- Holds molten copper, or a metal like it, in an effusion cell that sends a slow, steady vapour to a wafer 520 mm away.
- Ten a year, two in each system.
- It sits in a thin tube, 32 mm outside and 31.4 mm inside. The tube's top edge is the datum; depths count down from it.
- Heater wires stand round it on a 24 mm circle, from 3 mm to below 56 mm deep. The ring that spaces them has a bore of 21 mm and lies 4.75 to 8.75 mm deep.
- A thermocouple's wires meet on the axis at 49 mm and should touch the underside.
- A shutter swings across 8.4 mm above the datum.
- The cell goes in, with the crucible in place, through a port of 34.9 mm bore.
- The charge is a slug 14 mm across and 16 mm long, 22 g in copper. The cell leans 10° from upright.
- Heater at about 1,200 °C, in high vacuum. The melt must stay pure, and the crucible lifts out for refilling.

Copper melts at 1,085 °C, so the vessel must hold liquid metal near 1,200 °C without reacting with it or giving off gas. Pyrolytic boron nitride does this. It is deposited from vapour on a graphite mandrel, which a turned shape suits. Its layers follow the mandrel and tend to split at a sharp corner. So the bends at the floor and under the rim are both rounded, to 1 mm on the inside of the bend and 2 mm on the outside, which keeps the wall at 1 mm.

The bowl narrows from 18 mm at the mouth to 15 mm at the floor, so the mandrel can be drawn out. The 14 mm slug still drops to the bottom, where its edge rests on the rounding, about 0.1 mm above the floor, until it melts. The bowl holds about 10.5 cm³ and the slug 2.5 cm³, so the melt stays far below the mouth when the cell leans 10°.

Wall and floor are about 1 mm thick. Outside, the body tapers from 20 to 17 mm and passes the 21 mm ring with about 0.6 mm to spare on each side.

A rim 34 mm across and 1 mm thick rests on the tube's edge. While it lies there, the crucible hangs free of the wires, and it lifts out without a fastener. Its underside lies 49 mm below that edge, on the thermocouple.

The rim is wider than the tube. At the tube's own 32 mm it would overlap the bore by only 0.3 mm on each side, but the body can slide about 0.6 mm before the ring stops it. In the leaning cell one side of the rim could slip off the edge, and the crucible could tip toward the wires. At 34 mm it overlaps by 1.3 mm, so about 0.7 mm still lies over the edge when the body has slid against the ring. It passes the port's 34.9 mm bore with 0.45 mm to spare on each side.

The model, in FreeCAD:

```python
"""Crucible. z = 0 is the rim's top; the tube's edge, from which the brief's depths count, lies at z = -1."""

import FreeCAD as App
import Part
from FreeCAD import Vector

RIM_D = 34  # 1.3 over the tube's bore on each side: more than the body can slide in the ring


def turned(*profile):
    """Revolves (diameter, z) corners about z; a third number rounds that corner."""
    points = [Vector(d / 2, 0, z) for d, z, *_ in profile]
    bends = []  # start, middle and end of each corner's arc
    for k, point in enumerate(points):
        radius = sum(profile[k][2:])
        back, on = [(points[n % len(points)] - point).normalize() for n in (k - 1, k + 1)]
        wide, narrow = (back + on).Length, (back - on).Length
        run, sunk = radius * wide / narrow, radius * (2 / narrow - 1) / wide
        bends.append((point + back * run, point + (back + on) * sunk, point + on * run))
    edges = []
    for k, (start, middle, end) in enumerate(bends):
        edges.append(Part.makeLine(bends[k - 1][2], start))
        if profile[k][2:]:
            edges.append(Part.Arc(start, middle, end).toShape())
    section = Part.Face(Part.Wire(edges))
    return section.revolve(Vector(0, 0, 0), Vector(0, 0, 1), 360)


CRUCIBLE_H = 50

# Both bends are rounded, 1 inside and 2 outside, so that the layers don't split and the wall stays 1 thick.
result = turned((0, -CRUCIBLE_H), (17, -CRUCIBLE_H, 2), (20, -1, 1), (RIM_D, -1), (RIM_D, 0), (18, 0, 2), (15, 1 - CRUCIBLE_H, 1), (0, 1 - CRUCIBLE_H))
Part.show(result)
```
